Soil thrown up by the front wheels can get in behind a field robot's side panel, where the body's underside slopes upward. Something has to close that gap, on both sides of the robot.

Datum: the ground, midway between the axles; distances are forward and up.
- The gap between the body's side wall and the panel is 10 mm wide.
- The wall's lower edge slopes at 35 degrees through a point 440 forward and 209.5 up. Beside the slope the wall's top is at height 213, and at 245 from 397 onward.
- The panel's edge runs 3 mm above that slope. The panel slides in from the front, past this part, and must come out again.
- A trim strip's top, at height 168, ends the gap below. The side wall stops 438.5 forward. A corner strip, screwed on after the panel, covers the gap ahead: its back is 440 forward, its lower edge at height 212.
- There is no load but splashed soil. 80 a year.

Anything stiff here would have to fit both wall and panel exactly, or the panel would jam. Foam gives way, so I cut the filler from 10 mm foam sheet, as thick as the gap. It closes the gap from wall to panel without being squeezed hard, and the panel still slides past.

It is a flat piece with four straight edges, cut by laser without a tool. The lower edge follows the 35 degree slope from the trim strip's top to the corner strip's back. The upper edge runs parallel, 20 mm higher. The panel's edge sits 3 mm above the slope, so the panel backs 17 of those 20 mm, and the side wall backs all but the foremost 1.5 mm of the piece for gluing.

The short ends are cut level, to meet the trim strip, and upright, to meet the corner strip's back at 440. An end flush with the side wall's, at 438.5, would leave a slit of 1.5 mm behind the corner strip, where soil could still get in. Being flat, the piece can be turned over, and one shape fits left and right.

The model, in FreeCAD:

```python
"""Nose strip. Foam filler behind the side panel's sloping edge; the panel slides past it.

Drawn lying flat: x is forward and y up, from the ground midway between the axles; z runs through the thickness.
"""

import math
import FreeCAD as App
import Part
from FreeCAD import Vector

GALV = 1.0
TUB_T = 2.5
LID_FRONT = 441
LID_HALF = 158
FRONT = LID_FRONT - GALV  # the corner strip's back, which the filler meets
INNER_Y = LID_HALF - GALV
TUB_Y = INNER_Y + TUB_T
NOSE_Z, NOSE_ANGLE = 209.5, 35
PANEL_Y = TUB_Y + 10
BOTTOM_STRIP = (154, 168)
NOSE_STRIP_H = 20


def nose_x(z, lift=0):
    """Where the sloping underside of the nose reaches that height."""
    return FRONT - (NOSE_Z + lift - z) / math.tan(math.radians(NOSE_ANGLE))


def nose_z(x, lift=0):
    return NOSE_Z + lift - (FRONT - x) * math.tan(math.radians(NOSE_ANGLE))


def outline(*corners):
    points = [Vector(x, y, 0) for x, y in corners]
    return Part.Face(Part.makePolygon(points + points[:1]))


z = BOTTOM_STRIP[1]
strip = outline(
    (nose_x(z), z),
    (FRONT, nose_z(FRONT)),
    (FRONT, nose_z(FRONT, NOSE_STRIP_H)),
    (nose_x(z, NOSE_STRIP_H), z),
).extrude(Vector(0, 0, PANEL_Y - TUB_Y))

result = strip
Part.show(result)
```
